Riders board an open cart over a step along each side. Design that step's main length.

Datum: the upper outer edge of a steel side rail, 40 wide and 60 high with a 2 mm wall, its top 245 mm above the road.
- Length: 1,380 mm between the wheel arches, including a 3 mm welded cap at each end.
- The floor sheet ends 32 mm inboard of the datum, on the rail's top.
- Over the rear 330 mm of the length, a plastic side panel covers the rail and reaches 43 mm outboard. Its underside lies 13 mm above the datum and rises outboard. The canopy's foot holds it down.
- It may reach 150 mm outboard, no lower than the rail, and its tread must stay under 300 mm above the road.
- Load: 1 kN from one foot, 100 mm outboard.
- Shoes are wet; salt and stones hit it from below.
- It should come off with hand tools after a scrape.
- 80 a year.

The same section runs the whole length, so I extrude it in 6063-T6. It doesn't rust, and a die for a simple hollow section is cheap even at about 110 m a year.

A 3 mm lip, 30 wide, lies on the rail's top and stops 2 mm short of the floor sheet. Three screws, 400 mm apart, hold it there. Outboard hangs a closed box 108 wide and 63 high, with walls about 3 mm thick. It rests against the rail's side 52 mm down. A foot's 100 N m then becomes 100 / 0.052 = 1.9 kN of push on the rail and shear in the screws; a flat shelf would have to bend its lip instead.

The tread lies 11 mm above the rail, at 256 from the road. Five shallow grooves give wet shoes some grip. The outer corners are bevelled. The piece is sawn to 1,374 mm, drilled, and coated once its caps are welded on.

To come off after a scrape, it can't have a fourth screw 90 mm from the rear end: that would lie under the side panel, which stays put until the canopy is lifted. The rearmost of the three is 490 mm from that end; over that length a foot's 100 N m twists the closed box by only about 0.1 mm at the tread's edge, and a single 4.8 mm tapping screw, which shears at over 4 kN, takes the 1.9 kN. With the three out, the step slides off sideways, 2 mm below the panel.

The piece still has four holes, since it is turned end for end to serve the other side; the one under the panel stays empty. I ask the side rail's designer to leave out the 3.8 mm hole below it.

The caps shut the box. Without a vent, hot air would blow through the last weld, and rinse water that found a gap would stay inside. So a 6 mm hole is drilled through the box's floor 27 mm from each sawn end before the caps go on.

The part in CadQuery (millimetres):

```python
"""Sill. Its section's X points outboard from the rail's middle, 20 inboard of the datum, and its Y points up from the rail's top; Z runs along the step from a cap's outer face.
The screws are placed in the cart's frame: +X is its left, +Y points rearward and Z starts at the road."""

import cadquery as cq

CLEAR_5 = 5.5
WALL = 3
SILL_Y0, SILL_Y1 = 416, 1796
SILL_SCREWS = range(SILL_Y0 + 90, SILL_Y1, 400)

SILL_SECTION = [(-10, 0), (20, 0), (20, -52), (112, -52), (128, -36), (128, 0), (118, 11), *[(x - dx, 11 - dz) for x in range(108, 30, -16) for dx, dz in ((0, 0), (1, 1), (5, 1), (6, 0))], (20, 11), (20, 3), (-10, 3)]
SILL_HOLLOW = [(23, -49), (110.8, -49), (125, -34.8), (125, -1.2), (117, 7.5), (23, 7.5)]
SILL_VENTS = [(66, z) for z in (30, SILL_Y1 - SILL_Y0 - 30)]  # in the box's floor, placed in the section's frame; they vent the caps' welds and drain the box


def make_sill():
    sill = (
        cq.Workplane("XY", origin=(0, 0, WALL))
        .polyline(SILL_SECTION).close()
        .polyline(SILL_HOLLOW).close()
        .extrude(SILL_Y1 - SILL_Y0 - 2 * WALL)
    )
    # the rearmost stays empty under the side panel; turned round for the other side, the step needs it
    screws = (
        cq.Workplane("XZ", origin=(0, 4, 0))
        .pushPoints([(0, SILL_Y1 - y) for y in SILL_SCREWS])
        .circle(CLEAR_5 / 2)
        .extrude(5)
    )
    vents = (
        cq.Workplane("XZ", origin=(0, -48, 0))
        .pushPoints(SILL_VENTS)
        .circle(6 / 2)
        .extrude(5)
    )
    return sill.cut(screws).cut(vents)


result = make_sill()
```
